Armour wires of a cable are spread over this piece, wedged there by a ring, and earthed through it into the gland's front shell. Its nose carries the inner seal. Datum: rear end of the front shell.

- Shell: bore 38 mm, flaring 55° from square to 40.2 mm at the datum.
- Seal, snapped on by hand: skirt bore 34 mm; bead bore 32.5 mm, lying 8.1 to 5.1 mm ahead. Its sloping diaphragm, 55° from square, is 33 mm across at 10.6 mm ahead and needs backing there.
- Removable bush with a 30.3 mm spigot, 4 mm long, enters from the front.
- Ring: 4.5 mm long, bore tapered 12.5° to the axis from a 39.4 mm mouth. Without wires it must stop 0.5 mm behind the datum; wires of 1.3 to 2.0 mm hold it up to 4 mm further back.
- Middle body: screws onto the shell by M43 x 1.5 and drives the ring forward; its thread passes round the wire ends.
- Inner sheath up to 30 mm passes through.
- 6 kN thrust; 4 kA for 1 s; damp salt air.
- 5,000 a year.

The piece wedges, conducts and locates, all on one axis. Nickel-plated free-cutting brass, turned from hollow bar in two chuckings, suits that.

The bore is 30.5 throughout. The outside tapers at 12.5°, like the ring, to a 32.5 mm tip, which leaves a 1 mm wall in front of the bore's small chamfer. The taper is 9.5 mm long, because a 4.5 mm ring held 4 mm back needs 8.5. There are six sharp ridges, 0.2 mm high; those under the ring bite into the wires.

A 40.2 mm shoulder, 0.5 mm long, stops the ring when there are no wires. In front of it the 55° face seats on the shell, metal to metal, so no rubber lies in the clamp's load path. A 37.8 mm spigot centres the cone.

The nose has a 34 mm barb and behind it a groove 32.5 mm across and 3.4 mm wide, 0.4 mm more than the bead. I estimate peak stress at up to 255 MPa on 2.0 mm wire, against a yield of 310; this has to be tested.

CAD program (CadQuery, mm):

```python
"""Armour cone: front end of the nose at z = 0, rear toward +z; the brief's datum lies at z = 10.6."""

from math import radians, tan
import cadquery as cq

EDGE, FINE_EDGE = 0.3, 0.15
PLAY = 0.2  # off the diameter of what slides inside
SEAT_ANGLE = 55  # from the square: the inner seal's diaphragm, what backs it, and the cone's seat
BORE = 30.5
SEAT_D = 38
TAPER, TAPER_L, TIP_D = 12.5, 9.5, 32.5  # the tip reaches past the ring on the thickest wire
FOOT_L = 1  # straight foot of the taper: keeps the wire ends clear of the middle body's thread
BARB_D, BARB_L, GROOVE_D, GROOVE_L = 34, 2.5, 32.5, 3.4  # the nose, which carries the inner seal
NOSE_D, SPIGOT_L, SHOULDER_D, SHOULDER_L = 33, 3, 40.2, 0.5
RIDGES, RIDGE_PITCH, RIDGE_W, RIDGE_H = 6, 1.25, 0.6, 0.2


def rise(small, large, angle=SEAT_ANGLE):
    """Length along the axis of a sloping face between two diameters."""
    return (large - small) / 2 * tan(radians(angle))


SPIGOT_D = SEAT_D - PLAY
SPIGOT_Z = BARB_L + GROOVE_L
TAPER_Z = SPIGOT_Z + SPIGOT_L + rise(SPIGOT_D, SHOULDER_D) + SHOULDER_L
CONE_L = TAPER_Z + TAPER_L


def taper_d(z):
    return TIP_D + 2 * (CONE_L - z) * tan(radians(TAPER))


def ridge(z):
    """A sharp ridge round the taper, which bites into the armour."""
    front, rear = z - RIDGE_W / 2, z + RIDGE_W / 2
    return [(taper_d(front), front), (taper_d(z) + 2 * RIDGE_H, z), (taper_d(rear), rear)]


CONE_OUTSIDE = [(NOSE_D, 0), (BARB_D, rise(NOSE_D, BARB_D)), (BARB_D, BARB_L), (GROOVE_D, BARB_L), (GROOVE_D, SPIGOT_Z),
                (SPIGOT_D, SPIGOT_Z), (SPIGOT_D, SPIGOT_Z + SPIGOT_L), (SHOULDER_D, TAPER_Z - SHOULDER_L), (SHOULDER_D, TAPER_Z),
                (taper_d(TAPER_Z + FOOT_L), TAPER_Z), (taper_d(TAPER_Z + FOOT_L), TAPER_Z + FOOT_L),
                *[p for k in range(RIDGES, 0, -1) for p in ridge(CONE_L - k * RIDGE_PITCH)], (TIP_D, CONE_L)]
CONE_INSIDE = [(BORE + 2 * EDGE, 0), (BORE, EDGE), (BORE, CONE_L - EDGE), (BORE + 2 * FINE_EDGE, CONE_L)]

result = (
    cq.Workplane("XZ")
    .polyline([(d / 2, z) for d, z in CONE_OUTSIDE + CONE_INSIDE[::-1]])
    .close()
    .revolve(360, (0, 0, 0), (0, 1, 0))
)
```
